- On a rotary table's crank shaft, a wave washer presses the dial against the handwheel so that fingers can slip it to zero. This part gives the washer its footing and the handwheel its end stop.
- Shaft: 8 mm seat, 18.5 mm long from a shoulder to the shaft's end. The shoulder is 10 mm across, with a 0.5 mm chamfer. Next to it the seat is relieved to 7.6 mm across for 0.8 mm.
- Handwheel: its 13 mm hub end is drawn towards the shoulder by an M4 screw in the shaft's end. The screw's washer sits 17 mm from the hub end and must not touch the shaft.
- Wave washer: 13.2 mm bore, 18.8 mm outside, around the hub; 40 N.
- Dial: turns around this part with a 26 mm bore.
- Some oil gets in. Yearly need: 2,000.

The wave washer's 13.2 mm bore would pass over the 10 mm shoulder, so something wider must stand between them. A plain ring does it, turned from free-cutting steel bar and blackened.

- **Thickness, 2 mm:** the shaft's seat is 18.5 mm long and the hub takes up 17 mm. The ring must therefore be thicker than 1.5 mm, or the end screw would tighten on the shaft and leave the handwheel loose. At 2 mm there is 0.5 mm to spare.
- **Outside, 24 mm:** this supports the whole 18.8 mm washer and stays 1 mm clear of the dial's bore all round.
- **Bore, 8 mm:** it locates on the shaft's seat. The relief lets its square edge lie flat on the shoulder.

The spring hardly loads it: 40 N acting 3.5 mm outside the shoulder gives about 7 MPa in bending.

The model, in build123d:

```python
"""Spring seat."""

from build123d import *

SEAT_D = 8
SPRING_SEAT_D, SPRING_SEAT_T = 24, 2


def chamfered(corners):
    """The (diameter, z) points of a profile; a third number on a corner chamfers it."""
    places, points = [Vector(c[0] / 2, c[1]) for c in corners], []
    for i, (corner, place) in enumerate(zip(corners, places)):
        neighbours = places[i - 1], places[(i + 1) % len(places)]
        points += [place + (n - place).normalized() * corner[2] for n in neighbours] if len(corner) > 2 else [place]
    return [(2 * p.X, p.Y) for p in points]


def section(*corners):
    """The half section of a round piece."""
    with BuildSketch(Plane.XZ, mode=Mode.PRIVATE) as half:
        Polygon(*[(d / 2, z) for d, z in chamfered(corners)], align=None)
    return half.sketch


bore = SEAT_D
d = SPRING_SEAT_D
height = SPRING_SEAT_T

with BuildPart(mode=Mode.PRIVATE) as part:
    revolve(section((bore, 0), (d, 0), (d, height), (bore, height)))

result = part.part
```
